People are blown clean under this ceiling in a cleanroom air shower. It also ties the roof to the two side boxes.

- Datum: middle of the visible face; x across, y in the walking direction, z up.
- The boxes' mounting faces are 798 mm apart. M4 screws come from inside the boxes at y 0 and ±205, z 20.2 and 142.2.
- Cables cross from the boxes through grommets for 32 mm holes, at y 0 and ±300, z 79.2.
- The door frames are 860 mm apart. The joint to them is filled with silicone.
- The underside of the roof sheet is at z 193.2 and is joined to this part.
- A lamp of 0.4 kg hangs in the middle: rim 170 x 320 mm, body 130 x 280 mm, M4 screws at (±76, ±120).
- Two stiffening ribs cross the top at y ±190.
- Filtered air; wiped with 70% isopropanol.
- 400 a year.

Wiping and clean air call for a surface that can't flake, so I leave 304 bare. A 1 mm sheet is laser cut and folded up on all four sides, which turns every outer edge away from the chamber.

The two long sides rise 193.2 mm to the roof sheet and end in 20 mm lips, which give a flat seam for welding. The same sides lie against the boxes. Each has six 5.4 mm holes for M4 clinch nuts, since the screws come from within the boxes and the nuts then need no holding in the roof. Three 32 mm holes a side pass the cables.

The ends toward the doors need only 20 mm of upstand. The ceiling is 857 mm long, so 1.5 mm is left at each door frame for the silicone.

The lamp's cut-out is 132 x 282 mm. That leaves 1 mm round the body, and the rim covers the edge by 19 mm.

The model, in FreeCAD:

```python
"""Ceiling. Folded up on all four sides; a rib crosses it at each end of the light."""

import FreeCAD as App
import Part
from FreeCAD import Vector

HEIGHT = 2180
ROOM_W, ROOM_D, ROOM_H = 790, 860, 1930  # the chamber
BASE_H = 55
T_SKIN = 1
T_TREAD = 0.8
X_ROOM = ROOM_W / 2
Z_TREAD = BASE_H + T_TREAD
Z_CEILING = Z_TREAD + ROOM_H
CLINCH = {4: 5.4, 5: 6.4, 6: 8.7}
HEM = 4
X_LEDGE = X_ROOM + HEM
LEDGE_W = 32
DECK_RIM = 20
SEAMS = (BASE_H + LEDGE_W, 560, 1680, 1986, HEIGHT - LEDGE_W)  # heights above the floor of the strips across the boxes' faces, to their middles; the ceiling is screwed to the top two
SCREW_INSET = 20
SCREW_ROW = (-205, 0, 205)
ROOF_PORT_Y, Z_ROOF_PORT, ROOF_PORT_D = (-300, 0, 300), 2065, 32
CEILING_GAP = 1.5
CEILING_L = ROOM_D - 2 * CEILING_GAP
LIGHT_CUT, LIGHT_SCREWS = (132, 282), (152, 240)

X, Y, Z = Vector(1, 0, 0), Vector(0, 1, 0), Vector(0, 0, 1)


def corners(size, at=(0, 0)):
    """The four corners of a rectangle."""
    return [(at[0] + i * size[0] / 2, at[1] + j * size[1] / 2) for j in (-1, 1) for i in (-1, 1)]


def block(size, z0, z1, r=0, axis=Z):
    """A box from z0 to z1, centred in x and y; its edges along the axis have radius r."""
    box = Part.makeBox(size[0], size[1], z1 - z0, Vector(-size[0] / 2, -size[1] / 2, z0))
    if not r:
        return box
    edges = [e for e in box.Edges if abs(e.tangentAt(e.FirstParameter).dot(axis)) > 0.99]
    return box.makeFillet(r, edges)


def holes(points, d, axis=Z, reach=5):
    """Cylinders that reach so far to each side of the origin along an axis."""
    return [Part.makeCylinder(d / 2, 2 * reach, p - axis * reach, axis) for p in points]


ROOF_SCREWS = [(y, z) for y in SCREW_ROW for z in (SEAMS[3] + SCREW_INSET, SEAMS[4] - SCREW_INSET)]

high = HEIGHT - T_SKIN - Z_CEILING

# floor, side walls and the rims at their tops
width, length = 2 * X_LEDGE, CEILING_L - 4 * T_SKIN
sides = block((width, length), 0, high, 2 * T_SKIN, Y)
sides = sides.cut(block((width - 2 * T_SKIN, length + 2), T_SKIN, high - T_SKIN, T_SKIN, Y))
sides = sides.cut(block((width - 2 * DECK_RIM, length + 2), high / 2, high + 1))

# floor and the low flanges at its ends
width, length = CEILING_L, 2 * X_LEDGE - 4 * T_SKIN
ends = block((length, width), 0, 2 * DECK_RIM, 2 * T_SKIN, X)
ends = ends.cut(block((length + 2, width - 2 * T_SKIN), T_SKIN, 2 * DECK_RIM - T_SKIN, T_SKIN, X))
ends = ends.cut(block((length + 2, width + 2), DECK_RIM, 2 * DECK_RIM + 1))

part = sides.fuse(ends).removeSplitter()

cuts = [block(LIGHT_CUT, -5, 5, 4)]
cuts += holes([Vector(x, y, 0) for x, y in corners(LIGHT_SCREWS)], CLINCH[4])
cuts += holes([Vector(0, y, z - Z_CEILING) for y, z in ROOF_SCREWS], CLINCH[4], X, ROOM_W)
cuts += holes([Vector(0, y, Z_ROOF_PORT - Z_CEILING) for y in ROOF_PORT_Y], ROOF_PORT_D, X, ROOM_W)

result = part.cut(cuts)
Part.show(result)
```
